A pair of upright plates, 20 mm apart, holds a small camera between two decks of a quadcopter and lets the pilot set its tilt by hand. Measured from the plate's middle, the decks' faces are 13 mm above and below, each with two slots of 1.7 × 5 mm centred 9 mm fore and aft, the upper deck being only 1.5 mm thick and flush on top; pillars 3.6 mm thick stand centred 16 mm fore and aft. The camera pivots on an M2 screw 8.5 mm ahead of the middle, and a second M2 screw, 6 mm behind the pivot when level, swings down through 60°; the plate carries only this camera, should be light, and is needed 10,000 times a year.

The slots take a plate 1.5 mm thick with 0.2 mm of play. I rout it from phenolic laminate, which is light and stiff enough for a camera.

The body is 25.8 mm high, 0.2 mm less than the gap, so the decks seat on their pillars and not on this plate. At 27 mm long it stops 0.7 mm short of the pillars. Four tabs, 4.8 mm wide, stand out 1.5 mm and so end no higher than the upper deck. A 0.5 mm relief beside each tab lets the plate's edge sit flat on the deck.

The pivot is a 2.2 mm hole. Round it runs a slot of the same width, at 6 mm radius, from level to 60° downward, so the second screw can lock any tilt. A window behind and above them takes out weight, and the ends are slightly waisted.

The part in CadQuery (millimetres):

```python
"""Side plate. Lies flat: X runs to the nose and Y upward."""

import math

import cadquery as cq

ARM_T = 4
DECK_T = 2
TOP_T = 1.5
SIDE_T = 1.5
M2_CLEARANCE = 2.2
SHORT_STANDOFF_L = 20
LONG_STANDOFF_L = SHORT_STANDOFF_L + DECK_T + ARM_T
TAB_PITCH, TAB_SLOT_L, TAB_PLAY = 18, 5, 0.2
RELIEF_R = 0.5
SIDE_L, SIDE_WAIST, SIDE_WAIST_R, SIDE_CORNER_R = 27, 1.5, 20, 0.5
SIDE_H = LONG_STANDOFF_L - TAB_PLAY
CAMERA_PIVOT = 8.5  # ahead of the plate's middle
TILT_SLOT_R, CAMERA_TILT = 6, 60  # for the camera's second screw
SIDE_WINDOW = [(7, 9.5, 1.2), (-9.5, 9.5, 1.2), (-8.5, 0, 15), (-9.5, -9.5, 1.2), (-1, -9.5, 1.2), (-1, 3, 4)]


def across(points):
    """The same points on the other side of the centre line."""
    return [(-x, *rest) for x, *rest in points]


def symmetric(half):
    return half + across([corner for corner in reversed(half) if corner[0]])


def rounded(corners):
    """The slab inside an outline, each corner rounded to its radius."""
    slab = cq.Workplane("XY").polyline([corner[:2] for corner in corners]).close().extrude(SIDE_T)
    for x, y, radius in corners:
        slab = slab.edges(cq.selectors.NearestToPointSelector((x, y, SIDE_T / 2))).fillet(radius)
    return slab


def around_pivot(radius, angle):
    """The point at this radius and angle from the camera's pivot."""
    a = math.radians(angle)
    return (CAMERA_PIVOT + radius * math.cos(a), radius * math.sin(a))


tab_l = TAB_SLOT_L - TAB_PLAY
end = [(SIDE_L / 2, SIDE_H / 2, SIDE_CORNER_R), (SIDE_L / 2 - SIDE_WAIST, 0, SIDE_WAIST_R), (SIDE_L / 2, -SIDE_H / 2, SIDE_CORNER_R)]

tab = cq.Workplane("XY").rect(tab_l, 2 * TOP_T).extrude(SIDE_T).edges("|Z").fillet(SIDE_CORNER_R)
tab_centres = [(x, y) for x in (-TAB_PITCH / 2, TAB_PITCH / 2) for y in (-SIDE_H / 2, SIDE_H / 2)]
relief_offset = tab_l / 2 + RELIEF_R
reliefs = (
    cq.Workplane("XY")
    .pushPoints([(x + dx, y) for x, y in tab_centres for dx in (-relief_offset, relief_offset)])
    .circle(RELIEF_R)
    .extrude(SIDE_T)
)

slot_inner = TILT_SLOT_R - M2_CLEARANCE / 2
slot_outer = TILT_SLOT_R + M2_CLEARANCE / 2
slot_start, slot_middle, slot_end = 180, 180 + CAMERA_TILT / 2, 180 + CAMERA_TILT
tilt_slot = (
    cq.Workplane("XY")
    .moveTo(*around_pivot(slot_outer, slot_start))
    .threePointArc(around_pivot(slot_outer, slot_middle), around_pivot(slot_outer, slot_end))
    .tangentArcPoint(around_pivot(slot_inner, slot_end), relative=False)
    .threePointArc(around_pivot(slot_inner, slot_middle), around_pivot(slot_inner, slot_start))
    .tangentArcPoint(around_pivot(slot_outer, slot_start), relative=False)
    .close()
    .extrude(SIDE_T)
)
pivot_hole = cq.Workplane("XY").center(CAMERA_PIVOT, 0).circle(M2_CLEARANCE / 2).extrude(SIDE_T)

plate = rounded(symmetric(end))
for x, y in tab_centres:
    plate = plate.union(tab.translate((x, y, 0)))
plate = plate.cut(reliefs).cut(rounded(SIDE_WINDOW)).cut(tilt_slot).cut(pivot_hole)

result = plate
```
